- Carries a servo motor's rotor and drives an oil pump: 1.3 N m rated, 1.5 peak, 4,000 rpm, both ways.
- Datum: front face of the front bearing; minus is toward the pump. All in mm.
- Coupling: mouth at −46.7; a slot 4 wide and 7.2 deep, crossed with the pump's own.
- Pressure seal for a 10 mm shaft, from −11.2 to −4.2; the shaft is pushed through it from behind.
- Bearings: two 6001 (12 × 28 × 8), at 0 and 73.6.
- Rotor hub: bore 16, from 25.6 to 61.6, with a 5 × 5 × 20 key; fitted from the rear.
- Magnet holder: 6 mm spigot, 3 long, its shoulder at 93.1.
- Oil in front of the seal, dry behind.
- 300 a year.

Everything slides on from an end, so the diameters rise to one 19 mm collar and fall again: 8, 10, 12, 15.5, 19, 16, 15.5, 12 and 10 mm. The hub stops on the collar, and each bearing on its own shoulder. The whole is 146.5 mm long.

The front end is a tang 3.88 mm thick and 7 long, which slides in the coupling's slot. At 1.5 N m its torsion stays under 60 MPa, but it rubs, so it is induction hardened. It is cut on an 8 mm end that passes the seal's lip untouched; a 15 degree slope then opens the lip to 10 mm.

The seal land is hardened too. It is ground with the bearing and hub seats between centres, so that all run true. 42CrMo4 hardens locally and stays tough elsewhere. The rear end has a 6.1 mm hole for the magnet holder.

CAD program (CadQuery, mm):

```python
"""Motor shaft. z runs from the tang's free end, at -53.4 from the brief's datum, toward the rear."""

import cadquery as cq

BLOCK_X1 = 217
TANK_FLOOR = 135
GEAR_W = 6
BASE_T = 12
COVER_T = 10
JOURNAL = 8
PUMP_L = BASE_T + GEAR_W + COVER_T
TANG_T = 4
TANG_L = 7
TANG_PLAY = 0.12
COUPLING_X = TANK_FLOOR + PUMP_L + 0.7
COUPLING_L = 18
ADAPTER_T = 12
MOTOR_X = BLOCK_X1 + ADAPTER_T
PILOT_H = 2
LIP_SEAL = (10, 22, 7)
FRONT_T = 8
HOUSING_L = 74
HOUSING_X = MOTOR_X + FRONT_T
REAR_X = HOUSING_X + HOUSING_L
STATOR_L = 30
STATOR_Z = 21
BEARING, WAVE_H = (12, 28, 8), 1.4  # 6001
REAR_HUB_L = 9
FRONT_BEARING_X, REAR_BEARING_X = MOTOR_X - PILOT_H + WAVE_H, REAR_X - REAR_HUB_L  # the rear one locates the shaft; the front one floats
SHAFT_X, SHAFT_END, HUB_BORE, HUB_FLANGE = COUPLING_X + COUPLING_L + 0.3 - TANG_L, 321.5, 16, 2
ROTOR_X, ROTOR_L = HOUSING_X + STATOR_Z - 2, STATOR_L + 4
HUB_X = ROTOR_X - HUB_FLANGE
KEY_W = 5
KEY_L = 20
KEY_FLOOR = 5
KEY_X = ROTOR_X + ROTOR_L / 2
SENSOR_MAGNET = (6, 2.5)
HOLDER_IN = 3
SEAL_LEAD = (1, 3.7)  # 15 degrees from the tang's 8 mm, which passes the lip untouched, DIN 3760
SHAFT = [(d, x - SHAFT_X, c) for d, x, c in [
    (LIP_SEAL[0] - 2 * SEAL_LEAD[0], SHAFT_X + TANG_L + 1, 0.5), (LIP_SEAL[0], MOTOR_X - 1, SEAL_LEAD),
    (BEARING[0] + 0.01, FRONT_BEARING_X + BEARING[2], 0.4), (15.5, HUB_X - 4, 0.3), (19, HUB_X, 0.3),
    (HUB_BORE + 0.04, ROTOR_X + ROTOR_L, 0.2), (15.5, REAR_BEARING_X, 0.3), (BEARING[0] + 0.01, REAR_X, 0.4), (10, SHAFT_END, 0.3)]]


def stepped(steps):
    """The (diameter, z) corners of a stepped profile from z = 0, with its outer edges chamfered."""
    points, start = [], 0
    for k, (d, end, edge) in enumerate(steps):
        before, after = (0 <= j < len(steps) and steps[j][0] > d for j in (k - 1, k + 1))
        height, run = edge if isinstance(edge, tuple) else (edge, edge)
        back = d - 2 * height
        points += [(d, start)] if before else [(back, start), (d, start + run)]
        points += [(d, end)] if after else [(d, end - run), (back, end)]
        start = end
    return list(dict.fromkeys(points))


def turn(steps):
    """A solid of revolution about z from the steps of its outside."""
    points = [(0, 0), *stepped(steps), (0, steps[-1][1])]
    return cq.Workplane("XZ").polyline([(d / 2, z) for d, z in points]).close().revolve(360, (0, 0, 0), (0, 1, 0))


def tang(length):
    """The waste beside two flats that leave a tang along y."""
    blade = cq.Workplane("XY").box(TANG_T - TANG_PLAY, 3 * JOURNAL, length, centered=(True, True, False))
    return cq.Workplane("XY").circle(JOURNAL).extrude(length).cut(blade)


def keyway():
    plane = cq.Plane(origin=(KEY_FLOOR, 0, KEY_X - SHAFT_X), xDir=(0, 0, 1), normal=(1, 0, 0))
    return cq.Workplane(plane).slot2D(KEY_L + 0.2, KEY_W).extrude(KEY_W)


shaft = (
    turn(SHAFT)
    .faces(">Z").workplane(origin=(0, 0, 0)).hole(SENSOR_MAGNET[0] + 0.1, HOLDER_IN + 0.3)
    .cut(tang(TANG_L))
    .cut(keyway())
)

result = shaft
```
